- Needed: 300,000 a year, three per robot vacuum: one in each drive wheel and one in the brush roller's drive.
- Job: carries a gear inside a gearbox and turns a wheel or coupling outside it.
- Datum: the gearbox's inner face; outboard is positive, in mm along the axis.
- Long bush: bore 6, from −6.2 to 1.8.
- Gear hub: bore 6, from 3 to 9.8; it must not slip.
- Short bush: bore 4, from 10 to 14.
- Wheel or coupling: hexagon socket 5.2 across flats, from −6.5 to −13. An M3 × 6 screw, its head seated at −14.6, keeps it on.
- Wheel load: 14 N at −9.25; torque 0.15 N m, peak 0.45. Roller: 1,300 rpm, peak 0.085 N m.
- Surroundings: grease inside; hair, grit and mop water outside.

At 300,000 a year, heading wastes far less steel than turning. Grade 420 resists mop water and can be hardened, so grit wears it slowly. The blank is headed, drilled and tapped, knurled for the gear, hardened, and then ground where the bushes run.

Each length has one task. A 5 mm hexagon drives the wheel. A 5.97 journal runs in the long bush with 0.03 clearance. An 8 mm collar takes end thrust and stops the gear. A knurl of 6.06 grips the gear's 6 mm bore, and a 3.97 stub runs in the short bush.

End play is 0.4: the collar stands 0.2 clear of the long bush, and the gear 0.2 clear of the short one.

The tapped hexagon is the weakest section in torsion. Taken as a tube 5 outside and 3 inside, it has a modulus of 21 mm³, so 450 N mm gives 21 MPa. Bending is slight, because the wheel's middle lies only 3 beyond the bush.

CAD program (build123d, mm):

```python
"""Axle. A hexagon with a tapped hole, a ground journal, a collar, a knurl for the gear (drawn as a smooth cylinder over its crests) and a ground stub for the short bush"""

from build123d import *

DRAFT = 1
AXLE_D = 6
STUB_D = 4
HEX = 5
COLLAR = (2, 3)
GEAR_SEAT = 9.8
HEX_Z = (-13, -6.5)
ADD = Mode.ADD
CUT = Mode.SUBTRACT


def discs(d, *places):
    with BuildSketch() as sketch:
        with Locations(*(places or [(0, 0)])):
            Circle(d / 2)
    return sketch.sketch


def figure(*corners):
    """A polygon; a third number rounds that corner."""
    points = [c[:2] for c in corners]
    if sum(a[0] * b[1] - b[0] * a[1] for a, b in zip(points, points[1:] + points[:1])) < 0:
        points.reverse()
    with BuildSketch() as sketch:
        Polygon(*points, align=None)
        for x, y, r in (c for c in corners if len(c) == 3):
            fillet(sketch.vertices().sort_by_distance((x, y, 0))[0], r)
    return sketch.sketch


def hexagon(across_flats):
    with BuildSketch() as sketch:
        RegularPolygon(across_flats / 2, 6, major_radius=False)
    return sketch.sketch


def rise(sketch, start, end, draft=DRAFT, mode=ADD, plane=Plane.XY):
    """Extrudes a sketch from one level of a plane to another; with draft it narrows toward the end."""
    faces = [f if f.normal_at().Z > 0 else -f for f in sketch.faces()]
    solids = extrude(faces, abs(end - start), dir=(0, 0, 1), taper=draft, mode=Mode.PRIVATE).solids()
    add([plane.offset(start) * (s if end > start else s.mirror(Plane.XY)) for s in solids], mode=mode)


def sink(sketch, start, end, draft=DRAFT, plane=Plane.XY):
    rise(sketch, start, end, draft, CUT, plane)


def spin(section, *places, mode=ADD):
    """Revolves a section (r, z) about an upright axis at each place."""
    solid = revolve(Plane.XZ * section, Axis.Z, mode=Mode.PRIVATE)
    add([Pos(*place) * solid for place in places or [(0, 0)]], mode=mode)


journal, knurl, stub, end = (AXLE_D - 0.03) / 2, (AXLE_D + 0.06) / 2, (STUB_D - 0.03) / 2, GEAR_SEAT + 4
with BuildPart() as axle:
    spin(figure((0, HEX_Z[1]), (journal, HEX_Z[1]), (journal, COLLAR[0]), (AXLE_D / 2 + 1, COLLAR[0]), (AXLE_D / 2 + 1, COLLAR[1]), (knurl, COLLAR[1]), (knurl, GEAR_SEAT - 0.4),
                (knurl - 0.4, GEAR_SEAT), (stub, GEAR_SEAT), (stub, end - 0.3), (stub - 0.3, end), (0, end)))
    rise(hexagon(HEX), *HEX_Z, 0)
    sink(discs(3), HEX_Z[0], HEX_Z[0] + 5.5, 0)
    spin(figure((0, HEX_Z[0]), (1.25, HEX_Z[0]), (1.25, HEX_Z[0] + 7), (0, HEX_Z[0] + 7.75)), mode=CUT)

result = axle.part
```
